Under the lid of a pool robot a finger latch has to be held, sprung and stopped. Measure from the latch's turning axis. Its 4 mm trunnions lie 28 to 36 mm to each side, and the lid's underside passes about 2.7 above the axis there. Its tail reaches 24 behind the axis, is 1.5 below it when shut and may sink until the latch has turned by 12°. A coil spring, 7 mm across, pushes up on the tail 13 behind the axis, and is 7.8 long when shut. Two hooks hang down from the latch, 22 to each side and just ahead of the axis, and must swing forward freely. Two screw bosses on the lid end 9.3 below the axis, 33 behind and 20 to each side. A fixed bar comes up to 13.3 below. Forces stay near 10 N, in pool water. Make 30,000 a year.

Three jobs at known spots suggest one small plate that joins them, screwed to the lid's bosses from below. It is moulded acetal, because the trunnions turn in it wet. The plate is 2.5 mm thick, so its underside stays 1.5 mm above the bar.

Two posts rise from its front corners with 4.3 mm eyes. The eyes are open at the top, so the latch is laid in without springing anything, and the mould needs no slides. Once the plate is screwed up, the lid's underside closes them. Pull from the hooks presses the trunnions down, onto the closed side.

Between the posts the plate is cut back to 1 mm behind the axis, which frees the hooks. A short peg centres the spring. A low wall, 12 mm wide and about 3 mm high, meets the latch's tail at 12°, so a hard pull ends there and the spring is never crushed.

CAD program (build123d, mm):

```python
"""Latch keeper, drawn where it sits in the robot: x runs across from the middle, y rearward and z up. The latch's turning axis is the line y = 73, z = 270.8."""

from math import atan2, cos, radians, tan
from build123d import *

WALL = 2.5
DRAFT = 1.0
RIB_DRAFT = 0.6
CLEAR_D = 4.6
LATCH_Y = 73
LATCH_Z = 270.8
LATCH_OPEN = 12
LATCH_TAIL_Z = 269.3
LATCH_STOP_Y = 95
LATCH_SPRING_Y = 86
KEEPER_Z, KEEPER_SCREWS = 261.5, [(-20, 106), (20, 106)]


def slope(angle):
    return tan(radians(angle))


def slab(x0, x1, y0, y1, z0, z1):
    return Solid.make_box(abs(x1 - x0), abs(y1 - y0), abs(z1 - z0), Plane((min(x0, x1), min(y0, y1), min(z0, z1))))


def peg(start, end, d, draft=RIB_DRAFT):
    """A round boss or core pin, d across at its start and narrowing by its draft."""
    way = Vector(end) - Vector(start)
    plane = Plane(origin=start, z_dir=way)
    if not draft:
        return Solid.make_cylinder(d / 2, way.length, plane)
    return Solid.make_cone(d / 2, d / 2 - way.length * slope(draft), way.length, plane)


def post(at, z0, z1, d, draft=RIB_DRAFT):
    return peg((*at, z0), (*at, z1), d, draft)


def rectangle(length, width, r=0, at=(0, 0)):
    return [(at[0] + sx * length / 2, at[1] + sy * width / 2, r) for sx, sy in ((1, -1), (1, 1), (-1, 1), (-1, -1))]


def corners(points, grow=0):
    """Start, middle and end of each rounded corner of a polygon of (x, y, radius), grown outward."""
    spots = [Vector(p[0], p[1]) for p in points]
    hand = 1 if sum(a.cross(b).Z for a, b in zip(spots, spots[1:] + spots[:1])) > 0 else -1
    out = []
    for k, p in enumerate(points):
        a, b = (spots[k] - spots[k - 1]).normalized(), (spots[(k + 1) % len(spots)] - spots[k]).normalized()
        turn = atan2(a.cross(b).Z, a.dot(b))
        tip = spots[k] + Vector(a.Y + b.Y, -a.X - b.X) * (hand * grow / (1 + a.dot(b)))
        r = max(p[2] + grow * hand * (1 if turn > 0 else -1), 0.3) if len(p) > 2 and p[2] else 0
        leg = r * tan(abs(turn) / 2)
        out.append((tip - a * leg, tip + (b - a).normalized() * (r / cos(turn / 2) - r), tip + b * leg))
    return out


def outline(points, grow=0):
    bends, edges = corners(points, grow), []
    for bend, following in zip(bends, bends[1:] + bends[:1]):
        if (bend[0] - bend[2]).length > 1e-6:
            edges.append(Edge.make_three_point_arc(*bend))
        edges.append(Edge.make_line(bend[2], following[0]))
    return Wire(edges)


def prism(points, z0, z1, draft=DRAFT, grow=0, plane=Plane.XY):
    """A rounded polygon drawn at z0 and extruded to z1, narrowing by its draft."""
    first = plane.offset(z0).location * outline(points, grow)
    if not draft:
        return Solid.extrude(Face(first), plane.z_dir * (z1 - z0))
    return Solid.make_loft([first, plane.offset(z1).location * outline(points, grow - abs(z1 - z0) * slope(draft))], ruled=True)


def latch_sweep():
    return (LATCH_STOP_Y - LATCH_Y) * slope(LATCH_OPEN)


with BuildPart() as keeper:
    add(prism([(-36, LATCH_Y - 4), (36, LATCH_Y - 4), (36, LATCH_Y + 8), (27, 113, 6), (-27, 113, 6), (-36, LATCH_Y + 8)], KEEPER_Z - WALL, KEEPER_Z, 0))
    add(slab(-30, 30, 60, LATCH_Y + 1, KEEPER_Z - 4, KEEPER_Z + 1), mode=Mode.SUBTRACT)
    for s in (-1, 1):
        add(prism(rectangle(3, 7.8, 0, (s * 32.5, LATCH_Y)), KEEPER_Z - 1, LATCH_Z + 1.2, RIB_DRAFT))
        add([peg((s * 30, LATCH_Y, LATCH_Z), (s * 36, LATCH_Y, LATCH_Z), 4.3, 0), slab(s * 30, s * 36, LATCH_Y - 2.15, LATCH_Y + 2.15, LATCH_Z, LATCH_Z + 4)],
            mode=Mode.SUBTRACT)
    stop_z = LATCH_Z - (LATCH_Z - LATCH_TAIL_Z) / cos(radians(LATCH_OPEN)) - latch_sweep()
    add([slab(-6, 6, LATCH_STOP_Y - 2, LATCH_STOP_Y, KEEPER_Z - 1, stop_z), post((0, LATCH_SPRING_Y), KEEPER_Z - 1, KEEPER_Z + 1.5, 4.6, 10)])
    add([post(at, KEEPER_Z - 4, KEEPER_Z + 1, CLEAR_D, 0) for at in KEEPER_SCREWS], mode=Mode.SUBTRACT)

result = keeper.part
```
